This double gear is the middle step in six small gearboxes of a cleaning robot. It turns on a fixed steel pin, 2 mm thick. Heights run up from its lower face.

- Driven by a pinion of module 0.6 with 12 teeth, 16.8 mm away, at −0.5 to 3.2 mm. In one gearbox it is an 11-tooth pinion at 16.5 mm.
- Drives a wheel of module 0.8 with 40 teeth, 20.4 mm away, at 3.5 to 8.5 mm. In that one gearbox it is a 28-tooth wheel at 15.6 mm.
- All teeth 20°; pinions are shifted out by 0.3 module, wheels in by as much.
- The driven wheels are acetal, and so are the 12-tooth driving pinions; the 11-tooth driving pinion in the one gearbox is nylon (PA6). There is at least 8.6 mm between the end faces that guide it.
- Tooth force on the output side: 25 N steady, 69 N for a moment in a stall.
- Greased, 5 to 40 °C, quiet.
- 300,000 a year.

The distances settle the teeth: 2 × 16.8 / 0.6 − 12 = 44 on the wheel and 2 × 20.4 / 0.8 − 40 = 11 on the pinion. The same pair suits the odd gearbox, so one mould serves all six.

I mould it in nylon (PA6), because it runs more quietly and wears less on acetal than acetal on itself. In the odd gearbox, though, its wheel meets a nylon pinion, and nylon on nylon wears faster. That pair has to pass a life test in grease; if it fails, the driving pinion there must be acetal. The pinion's teeth are 1.24 mm thick at the root and 4.9 mm of them are in mesh. With 25 N on a single tip the root sees 6 × 25 × 1.76 / (4.9 × 1.24²) = 35 MPa. A stall would give 97 MPa if one tip bore it all; teeth share the load there, but that has to be tested. Both figures leave out the notch. From sharp corners nylon cracks early, so the pinion's teeth have a radius of 0.2 mm at the root. The driven wheel's tips stay 0.24 mm off the root, so there is room for it. Even so the notch adds about 30%, which makes 46 and 126 MPa. The first is near the yield point of moist nylon; teeth share the load at the tip there too, but the steady 25 N also has to be tested. The wheel's teeth bear a third of the force, and have a radius of 0.1 mm.

The wheel is 3 mm thick, with a groove 1.2 mm deep round the pinion to even out the plastic. At 8.4 mm overall it keeps at least 0.2 mm of end play. The 2.2 mm bore runs free on the pin.

The part in build123d (millimetres):

```python
"""Second gear."""

import math
from build123d import *

DRAFT = 1
STEEP = 0.6
LAND = 2.6
FINE, COARSE, SHIFT, BACKLASH = 0.6, 0.8, 0.3, 0.12
SECOND_T = 44
SECOND_PINION_T = 11
PIN_BORE = 2.2


def sin(angle):
    return math.sin(math.radians(angle))


def cos(angle):
    return math.cos(math.radians(angle))


def outline(points, r=0):
    """A polygon with corners rounded to r; a third number rounds that one corner."""
    corners = [p[:2] for p in points]
    area = sum(a[0] * b[1] - a[1] * b[0] for a, b in zip(corners, corners[1:] + corners[:1]))
    with BuildSketch() as sketch:
        Polygon(*(corners if area > 0 else corners[::-1]), align=None)
        if r:
            fillet(sketch.vertices(), r)
        for x, y, *corner in points:
            if corner:
                fillet(sketch.vertices().sort_by_distance((x, y, 0))[0], corner[0])
    return sketch.sketch


def facing_up(sketch):
    return Sketch([face if face.normal_at().Z > 0 else -face for face in sketch.faces()])


def teeth(module, count, turn=0):
    """Involute spur teeth of 20 degrees; pinions are shifted out and wheels in."""
    shift = SHIFT if count < 20 else -SHIFT
    pitch = module * count / 2
    base, root, tip = pitch * cos(20), pitch - (1.25 - shift) * module, pitch + (0.95 + shift) * module
    involute = lambda r: math.tan(a := math.acos(min(base / r, 1))) - a
    half = lambda r: math.degrees((module * (math.pi / 2 + 2 * shift * math.tan(math.radians(20))) - BACKLASH / 2) / (2 * pitch) + involute(pitch) - involute(r))
    start = max(base, root)
    radii = (start, start + 0.45 * (tip - start), tip)
    at = lambda r, way, k: (r * cos(a := turn + k * 360 / count + way * half(r)), r * sin(a))
    edges = []
    for k in range(count):
        gap = [at(start, 1, k), *([at(root, 1, k), at(root, -1, k + 1)] if start > root else []), at(start, -1, k + 1)]
        edges += [Edge.make_three_point_arc(*[at(r, -1, k) for r in radii]), Edge.make_line(at(tip, -1, k), at(tip, 1, k))]
        edges += [Edge.make_three_point_arc(*[at(r, 1, k) for r in radii[::-1]]), *(Edge.make_line(a, b) for a, b in zip(gap, gap[1:]))]
    return facing_up(Face(Wire(edges)))


def pad(profile, z0, z1, draft=DRAFT, on=Plane.XY, mode=Mode.ADD):
    """Extrudes a sketch from z0 to z1; its walls lean in by the draft as they go."""
    solid = extrude(profile, abs(z1 - z0), dir=(0, 0, 1), taper=draft, mode=Mode.PRIVATE)
    solid = on.offset(z0).location * (solid if (solid.center().Z > 0) == (z1 > z0) else solid.mirror(Plane.XY))
    return solid if mode == Mode.PRIVATE else add(solid, mode=mode)


def turned(points, *places, on=Plane.XY, mode=Mode.ADD):
    """Revolves a section of (radius, z) about the upright through each place."""
    solid = revolve(Plane.XZ * outline(points), Axis.Z, mode=Mode.PRIVATE)
    copies = [on.location * Pos(*p) * solid for p in places or [(0, 0)]]
    if mode != Mode.PRIVATE:
        add(copies, mode=mode)
    return copies


def hole(places, z0, z1, d, lead=0, draft=None, on=Plane.XY, mode=Mode.SUBTRACT, land=LAND):
    """Holes that open at z0, with a lead-in, and end at z1 with diameter d; unless a draft is given, they narrow to a straight land."""
    way, depth = math.copysign(1, z1 - z0), abs(z1 - z0)
    land = land if draft is None and depth > land + lead + 0.1 else 0
    mouth = d / 2 + (depth - land - lead) * math.tan(math.radians(STEEP if land else draft or 0))
    rim = [(mouth + lead, z0), (mouth, z0 + way * lead)] if lead else [(mouth, z0)]
    return turned([(0, z0), *rim, *([(d / 2, z1 - way * land)] if land else []), (d / 2, z1), (0, z1)], *places, on=on, mode=mode)


def toothed(module, count, z0, z1, radius, turn=0):
    """A toothed disc with a fillet at the roots, as nylon cracks from sharp corners."""
    solid = pad(teeth(module, count, turn), z0, z1, 0, mode=Mode.PRIVATE)
    roots = solid.edges().filter_by(Axis.Z).sort_by(SortBy.DISTANCE)[: 2 * count]  # the upright edges nearest the axis
    add(solid.fillet(radius, roots))


AXIS = [(0, 0)]
wheel = SECOND_T
pinion_module = COARSE
pinion = SECOND_PINION_T
top = 8.4

with BuildPart() as gear:
    toothed(FINE, wheel, 0, 3, 0.1)
    turned([(5.6, 3), (6, 1.8), (10, 1.8), (10.4, 3)], mode=Mode.SUBTRACT)
    toothed(pinion_module, pinion, 3, top, 0.2, 180 + 180 / pinion)
    hole(AXIS, 0, top, PIN_BORE, lead=0.2)

result = gear.part
```
